This part joins an electric motor to the shaft of a water-jet pump, under sea water. Measure from the plane where the two shaft ends meet.
- Motor shaft: 8 mm, stainless 316, with a flat 0.5 mm deep and 10 mm long from its end.
- Pump shaft: barrel-shaped end, 7.95 mm at its widest, with a 3.2 mm cross hole 6 mm from the end. It must be free to tilt by a degree, because its far bearing isn't exactly in line.
- Torque 1.1 N m at peak, either way, at 9,100 rpm.
- In reverse it also holds the pump shaft against being pulled off.
- Room: 13 mm to each side of the plane, 24 mm across.
- The motor must come off without disturbing the pump shaft's joint.
- Yearly need: 4,000.

One side must be firm and removable, the other loose in tilt but fast in torque. A plain sleeve does both: 24 mm long, bored 8 mm right through.

On the motor's side an M4 set screw, 6 mm from the middle, bears on the flat and frees the motor with one key. On the pump's side a 3 mm pin is pressed through the sleeve, also 6 mm from the middle, and passes loosely through the shaft's 3.2 mm hole. The barrel end rocks on it, and the pin holds the shaft in reverse. At 1.1 N m the pin carries 1.1 / 0.008 = 138 N at each side of the shaft, or 19 MPa in shear.

The outside is 17.46 mm bright bar, left at its own diameter. It hides a 16 mm pin and a 5 mm set screw, so nothing stands out at 9,100 rpm. Stainless 316 matches the motor's shaft, which avoids a galvanic pair. It is turned, drilled and reamed, with 0.4 mm chamfers.

The model, in build123d:

```python
"""Coupling. Fast on the motor's flat by a set screw; its cross pin drives the pump's shaft."""

from build123d import *

EDGE_BREAK = 0.4
SHAFT_SEAT = 8
SHAFT_TO = 199
COUPLING = 17.462
COUPLING_LENGTH = 24
CROSS_PIN = (3, 16)
CROSS_PIN_Z, SET_SCREW_Z = SHAFT_TO - COUPLING_LENGTH / 4, SHAFT_TO + COUPLING_LENGTH / 4

with BuildPart() as coupling:
    Cylinder(COUPLING / 2, COUPLING_LENGTH)
    Hole(SHAFT_SEAT / 2)
    chamfer(coupling.edges().filter_by(GeomType.CIRCLE), EDGE_BREAK)
    with BuildSketch(Plane.XZ):
        with Locations((0, SET_SCREW_Z - SHAFT_TO)):
            Circle(2)  # M4
    extrude(amount=-COUPLING / 2, mode=Mode.SUBTRACT)
    with Locations(Plane.XZ.shift_origin((0, 0, CROSS_PIN_Z - SHAFT_TO))):
        Hole(CROSS_PIN[0] / 2)

result = coupling.part
```
